We need a ring that passes a milling spindle's upward thrust from one bearing to the next. Take the upper face of the thrust bearing 51104 as zero. That bearing's stationary housing washer is 35 mm outside and reaches down to −3; nothing else centres it. At +3 sits the stationary outer ring of a needle bearing, 37 mm outside; its inner ring, 25 mm across, turns with the spindle. Below the needle bearing everything lies in a 37.2 mm bore, which tapers from +2.5 upward to the needle bearing's press seat and is 37.04 mm at +3. Thrust is up to about 650 N, in grease, at 6,000 rpm. Yearly need: 3,000.

Two jobs meet here: carrying thrust and centring the lower bearing. A shallow cup does both.

Its 3 mm floor fills the gap between the bearings. The 30 mm bore leaves more than 2 mm all round the turning inner ring, so only the stationary rings touch. Thrust bears on the annulus from 30 to 35 mm, 255 mm², so 650 N is 2.5 MPa. Plain C45 is ample and needs no hardening.

A skirt 3 mm deep and 0.95 mm thick reaches down round the housing washer. It is bored 35.1 mm for the 35 mm washer and is 37 mm outside in the 37.2 mm bore, so the bearing can sit no more than 0.15 mm off centre. At the cup's upper edge the bore has narrowed to 37.04 mm, so the outside is turned to 37 mm +0/−0.1: a larger cup could wedge there before it seats. The cup is turned and parted from tube, then tumbled to take off the burrs.

CAD program (FreeCAD, mm):

```python
"""Thrust washer. Z points up; the thrust bearing's upper face, the brief's zero, is at z = 61."""

import FreeCAD as App
import Part
from FreeCAD import Vector

THRUST = (20, 35, 10, 51)
NEEDLE = (20, 37, 17, 64)
THRUST_TOP = THRUST[3] + THRUST[2]
WASHER_OUT = [(37, THRUST_TOP - 3), (37, NEEDLE[3])]
WASHER_IN = [(35.1, THRUST_TOP - 3), (35.1, THRUST_TOP), (30, THRUST_TOP), (30, NEEDLE[3])]  # centres the 51104

points = [Vector(d / 2, 0, z) for d, z in WASHER_OUT + WASHER_IN[::-1]]
profile = Part.Face(Part.makePolygon(points + points[:1]))
result = profile.revolve(Vector(0, 0, 0), Vector(0, 0, 1), 360)
Part.show(result)
```
